- Braces the upright plate that carries a robot's main lift drive, at its left and right edges, against tipping fore and aft.
- Datum: the upright's centre line, the top of its foot plate, and the upright's rear face.
- The upright is 50 thick. Its side edges stand 290 from the centre line at the foot and lean inward at 15.5° from vertical.
- The foot plate runs 101 behind the rear face. M16 screw heads, 24 across, stand on it 305 from the centre line.
- Keep clear: a machined round of 422 diameter on the rear face, centred 240 above the foot. From 19 behind the face a motor reaches out to 200 from the centre line, between 150 and 330 up.
- Load: 17 kN·m tipping the upright, shared by two braces, reversing for years.
- Indoors, painted. 60 a year.

The tipping moment is largest at the foot, and the drive takes up the room higher up, so the brace is a wedge: 40 mm thick at the foot and 20 at the top, 200 high and 100 deep.

Its outer face leans at 15.5° to follow the upright's edge, 6 mm inside it, which leaves a ledge for the weld. At the foot it stays about 9 mm from the screw heads. The inner face leans at only 10°. That thins the wedge upward, and its top corner passes the machined round by about 1 mm.

Taken with the strip of upright in front of them, two braces have a section modulus of 2 x 40 x 150² / 6 = 300,000 mm³, so 17 kN·m gives 57 MPa. For a reversing load on welds that is enough to ask for full penetration at foot and upright. Square edges don't allow that: 20 to 40 mm of steel can't be welded through from them. So the wedge's edges at foot and upright have 45° bevels from both sides, cut by torch, down to a 2 mm land in the middle: 19 mm deep at the foot, 9 at the top. Once one side is welded, the land is gouged out from the other before that is filled. Over the top 20 mm the inner weld is ground flush, to stay out of the machined round.

The profile is flame-cut from heavy S235 plate, so the wedge needs no milling. Besides the foot, only the front edge, which meets the upright, is bevelled, since the free edge behind carries the highest stress and keeps its full thickness. That makes the braces left and right, 30 of each a year from the same profile. The program builds the left one, seen from the front; with UPRIGHT_SIDE = UP it builds the right one.

The part in build123d (millimetres):

```python
"""Drive cheek. x runs up from the foot plate, y inward from the outer face's lower edge before its bevel, 284 from the upright's centre line,
and z fore and aft from the middle of the depth, 50 behind the upright's rear face. This is the left one, seen from the front."""

from math import radians, tan
from build123d import *

PITCH = {3: 0.5, 4: 0.7, 5: 0.8, 6: 1, 8: 1.25, 10: 1.5, 12: 1.75, 16: 2, 20: 2.5, 24: 3}
UP, DOWN = 1, -1


def drill_depth(hole):
    """How far the drill of a blind hole runs at its full diameter."""
    return hole.length + (3 * PITCH[hole.tap] if hole.tap else 0.5)


def drill(patterns):
    for hole in patterns:
        r, core = (hole.tap or hole.d) / 2, (hole.d - 0.2 * hole.ream) / 2
        mouth = [(hole.sink / 2, 0), (r, hole.sink / 2 - r)] if hole.sink else [(r, 0)]
        end = [(r, hole.length), (core, hole.length), (core, drill_depth(hole)), (0, drill_depth(hole) + 0.6 * core)] if hole.blind else [(r, hole.length + 1), (0, hole.length + 1)]
        cutter = solid_of([(x, hole.z + hole.way * depth) for x, depth in [(0, -0.5), (mouth[0][0], -0.5), *mouth, *end]])
        add([hole.plane.location * Pos(x, y) * cutter for x, y in hole.points], mode=Mode.SUBTRACT)


def bore(seats):
    for s in seats:
        out, r = (UP if s.mouth > s.floor else DOWN), s.d / 2
        top, bottom = s.mouth + out * s.above, s.floor - out * s.through
        lead = [(r + s.lead, top), (r + s.lead, s.mouth), (r, s.mouth - out * s.lead)] if s.lead else [(r, top)]
        add(s.plane.location * Pos(*s.at) * solid_of([(0, top), *lead, (r, bottom), (0, bottom)]), mode=Mode.SUBTRACT)


def solid_of(profile):
    """A profile of (radius, z), turned about z."""
    with BuildPart() as part:
        with BuildSketch(Plane.XZ):
            Polygon(*profile, align=None)
        revolve(axis=Axis.Z)
    return part.part


def outline(*points):
    """A flat outline through the points; a point with a third entry is the middle of an arc."""
    corners = [*points, points[0]]
    with BuildSketch() as sketch:
        with BuildLine():
            for k, (a, b) in enumerate(zip(corners, corners[1:])):
                if len(b) == 3:
                    ThreePointArc(a, b[:2], corners[k + 2])
                elif len(a) == 2:
                    Line(a, b)
        make_face()
    face = sketch.face()
    return face if face.normal_at().Z > 0 else -face


def slab(sketch, z0, z1, mode=Mode.ADD):
    extrude(Pos(0, 0, z0) * sketch, amount=z1 - z0, dir=(0, 0, 1), mode=mode)


UPRIGHT_LEAN = 15.5
CHEEK_HEIGHT = 200
CHEEK_WIDTH = 100
CHEEK_FOOT, CHEEK_LEAN = 40, 10  # each cheek thickens inward toward its foot, and is welded through to foot and upright
CHEEK_LAND = 2  # left in the middle of those two edges, between bevels of 45 degrees
UPRIGHT_SIDE = DOWN  # where the upright lies along z; UP for the right cheek


def drive_cheek_flat():
    outer, inner = [CHEEK_HEIGHT * tan(radians(lean)) for lean in (UPRIGHT_LEAN, CHEEK_LEAN)]
    return outline((0, 0), (CHEEK_HEIGHT, outer), (CHEEK_HEIGHT, CHEEK_FOOT + inner), (0, CHEEK_FOOT))


def cheek_bevels():
    """The planes of the bevels at foot and upright, facing out of the cheek."""
    rise = CHEEK_HEIGHT * (tan(radians(UPRIGHT_LEAN)) + tan(radians(CHEEK_LEAN))) / 2  # how far the middle of the thickness moves inward
    planes = []
    for way in (-1, 1):
        y = (CHEEK_FOOT + way * CHEEK_LAND) / 2
        planes += [Plane((0, y, 0), z_dir=(-1, way, 0)),
                   Plane((0, y, UPRIGHT_SIDE * CHEEK_WIDTH / 2), z_dir=(-way * rise, way * CHEEK_HEIGHT, UPRIGHT_SIDE * CHEEK_HEIGHT))]
    return planes


sketch = drive_cheek_flat()
thickness = CHEEK_WIDTH
seats = ()
holes = ()
z = -CHEEK_WIDTH / 2

with BuildPart() as part:
    slab(sketch, z, z + thickness)
    for bevel in cheek_bevels():
        split(bisect_by=bevel, keep=Keep.BOTTOM)
    bore(seats)
    drill(holes)

result = part.part
```
